One side of a robot's shoulder turns on a hollow stub that also lets the cables through. The elbow uses the same stub, so we need 200 a year.

Datum: the outer face of the fork's wall, z outward along the joint axis. The wall is 12 mm thick, with an 84 mm pilot bore and six M6 threads on a 104 circle, in a 126 mm spot face. Inside the wall, the turning link carries a ball bearing 80 × 100 × 10 from z −37 to −27 and a lip seal for an 80 mm shaft from −26 to −16.

A cable bracket turns with the link inside the stub and sweeps a 63 mm circle. Radial load at the bearing peaks at 7 kN. The stub must go in from outside, after the link is in place. Expect metal dust.

Everything is round and on one axis, so this is a turned part, in C45 because the seal needs a hard track and that steel hardens by induction.

Diameters fall from the outside in, so the stub can be pushed through the wall: a 120 mm flange 8 thick, an 83.96 pilot through the 12 mm wall, then 80 mm for seal and bearing, ending at z −37 flush with the bearing. The 80 mm length is hardened to 55 HRC and ground with the pilot, so that both run true.

The bore is 70 mm, which leaves 3.5 mm round the bracket and a 5 mm wall. The bearing's middle is 20 mm from the fork's wall: 7,000 × 20 = 140 N m, or about 7 MPa in that tube. Six 6.6 mm holes take the screws. Edges are chamfered 1 mm, which also spares the cables.

The part in CadQuery (millimetres):

```python
"""Cable trunnion."""

import cadquery as cq

SLIP = 0.04
CLEAR = {3: 3.4, 4: 4.5, 5: 5.5, 6: 6.6, 8: 9, 10: 11, 12: 13.5, 16: 18}

TRUNNION_WALL, TRUNNION_PILOT, TRUNNION_SCREWS = 12, 84, 104
EDGE = 1

pilot_r = (TRUNNION_PILOT - SLIP) / 2

# Half section (r, z), every outer corner chamfered
half_section = [
    (40 - EDGE, -37),
    (40, -37 + EDGE),
    (40, -TRUNNION_WALL),
    (pilot_r - EDGE, -TRUNNION_WALL),
    (pilot_r, -TRUNNION_WALL + EDGE),
    (pilot_r, 0),
    (60 - EDGE, 0),
    (60, EDGE),
    (60, 8 - EDGE),
    (60 - EDGE, 8),
    (35 + EDGE, 8),
    (35, 8 - EDGE),
    (35, -37 + EDGE),
    (35 + EDGE, -37),
]

result = (
    cq.Workplane("XZ")
    .polyline(half_section)
    .close()
    .revolve(360, (0, 0, 0), (0, 1, 0))
    # screws
    .faces(">Z")
    .workplane(origin=(0, 0, 8))
    .polarArray(TRUNNION_SCREWS / 2, 30, 360, 6)
    .hole(CLEAR[6])
)
```
